A pen's click latch needs a turning piece that carries the refill's tail and stops it on a fixed sleeve. All stations are measured rearwards from the ball with the point out.

- Refill: tail 6.0 mm across, ending at 98.1 mm; air must reach it.
- Sleeve (nylon): cage bore 7.7 mm, ending at 103.6 mm. Behind it, eight ramps rise 1.6 mm per 45 degrees to 105.3 mm; every second one opens into a groove 26 degrees wide and 7.0 mm across at its closed end. Between grooves the bore is 5.7 mm at the ramps and narrows to 5.6 mm at the rear.
- Two barbs, rear faces at 94.6 mm, leave 6.9 mm between them and must catch this piece when the refill is out.
- Push tube (acetal): toothed crown, 5.2 mm across, eight teeth of the same slope, front at 108.6 mm; its 3.5 mm bore must keep this piece centred, even when fallen.
- Motion: 4 mm back and 2.2 mm forward, 45 degrees a press.
- Load: 20 N from the refill.
- Make 2,000,000 a year.

Acetal slides dry on the nylon sleeve and moulds to fine teeth. The mould parts at the shoulder of the cup.

The cup is 7.5 mm across and 1.9 mm long. Its socket, 6.2 mm across and 1 mm deep with a chamfered mouth, centres the refill's tail. The cup's rim overlaps the barbs by 0.3 mm a side.

Four fins, 20 degrees wide and 6.6 mm across, run in the grooves and bear on about 1.8 mm² of ramp: 11 MPa at 20 N. The hub is 5.2 mm across and ends in eight teeth that match the crown. Their steep faces are set back 1.5 degrees for backlash, and 0.06 mm is off their points, which leaves little flat to perch on.

A stem, 3.1 mm across at the teeth and drafted to 2.95 mm at its end, reaches 4.7 mm into the push tube and stays over 2 mm deep after the fall. A 1.5 mm vent runs through to the tail.

The part in CadQuery (millimetres):

```python
"""Rotor, along z with the cup's open front at z = 0, 97.1 mm behind the ball; sizes in _AT are measured from the ball."""

from math import cos, radians, sin, tan
import cadquery as cq

LEAD_H = 0.15
DRAFT = 0.5
REFILL_L = 98.1
REFILL_D = 6
TEETH = 8
FINS = 4
INDEX = 360 / TEETH  # turn of the rotor at each press
RAMP, LAND = 1.6, 0.06  # rise of a tooth; what is taken off its point, too little for a fin to perch on
FIN_D = 6.6
FIN_ANGLE = 20
GROOVE_ANGLE = 26
BACKLASH = (GROOVE_ANGLE - FIN_ANGLE) / 4  # degrees off the steep face of every tooth
TOOTH_START = GROOVE_ANGLE / 2 - BACKLASH  # every second ramp runs out into a groove
LATCH_AT = 105.3  # the top of the sleeve's ramps, where the fins rest in the shallow notches
SOCKET_D, SOCKET_L, SOCKET_LEAD = REFILL_D + 0.2, 1, 0.45  # centres the G2 tail
CUP_D, CUP_L, ROOT_R = 7.5, SOCKET_L + 0.9, 0.3
ROTOR_AT = REFILL_L - SOCKET_L
HUB_D, HUB_END = 5.2, LATCH_AT - ROTOR_AT
STEM_D, STEM_END, VENT_D = 3.2, HUB_END + 8, 1.5


def drafted(d, length):
    """The radii and length of a cone that narrows from d by the mould's draft."""
    return d / 2, d / 2 - length * tan(radians(DRAFT)), length


def ramp():
    """Cutter for one saw tooth: its top rises from z = 0 by RAMP through one INDEX."""
    path = cq.Wire.makeHelix(TEETH * RAMP, RAMP * (1 + BACKLASH / INDEX), HUB_D / 2)
    return (
        cq.Workplane("XZ")
        .center(HUB_D / 2, -(RAMP + 1) / 2)
        .rect(HUB_D - 2, RAMP + 1)
        .sweep(cq.Workplane(obj=path), isFrenet=True)
    )


cutter = ramp().rotate((0, 0, 0), (1, 0, 0), 180).translate((0, 0, HUB_END))
teeth = (
    cq.Workplane("XY")
    .polarArray(0, TOOTH_START, 360, TEETH)
    .eachpoint(lambda loc: cutter.val().moved(loc))
)

fin_l = HUB_END - LAND - CUP_L
fin_x = FIN_D / 2 * cos(radians(FIN_ANGLE / 2))
fin_y = FIN_D / 2 * sin(radians(FIN_ANGLE / 2))
fin = (
    cq.Workplane("XY", origin=(0, 0, CUP_L))
    .moveTo(0, 0)
    .lineTo(fin_x, -fin_y)
    .threePointArc((FIN_D / 2, 0), (fin_x, fin_y))
    .close()
    .extrude(fin_l)
)

stem = (
    cq.Workplane(obj=cq.Solid.makeCone(*drafted(STEM_D, STEM_END - CUP_L)))
    .translate((0, 0, CUP_L))
    .faces(">Z")
    .edges()
    .chamfer(LEAD_H)
)

socket = (
    cq.Workplane("XY")
    .circle(SOCKET_D / 2)
    .extrude(SOCKET_L)
    .faces(">Z")
    .edges()
    .fillet(ROOT_R)
)
cup = (
    cq.Workplane("XY")
    .circle(CUP_D / 2)
    .extrude(CUP_L)
    .cut(socket)
    .faces("<Z")
    .edges(cq.selectors.RadiusNthSelector(0))
    .chamfer(SOCKET_LEAD)
)

vent = cq.Workplane(obj=cq.Solid.makeCone(*drafted(VENT_D, STEM_END)))

rotor = cq.Workplane(obj=cq.Solid.makeCone(*drafted(HUB_D, fin_l))).translate((0, 0, CUP_L))
for i in range(FINS):
    rotor = rotor.union(fin.rotate((0, 0, 0), (0, 0, 1), i * 360 / FINS))
rotor = rotor.cut(teeth).union(stem).union(cup).cut(vent)

result = rotor
```
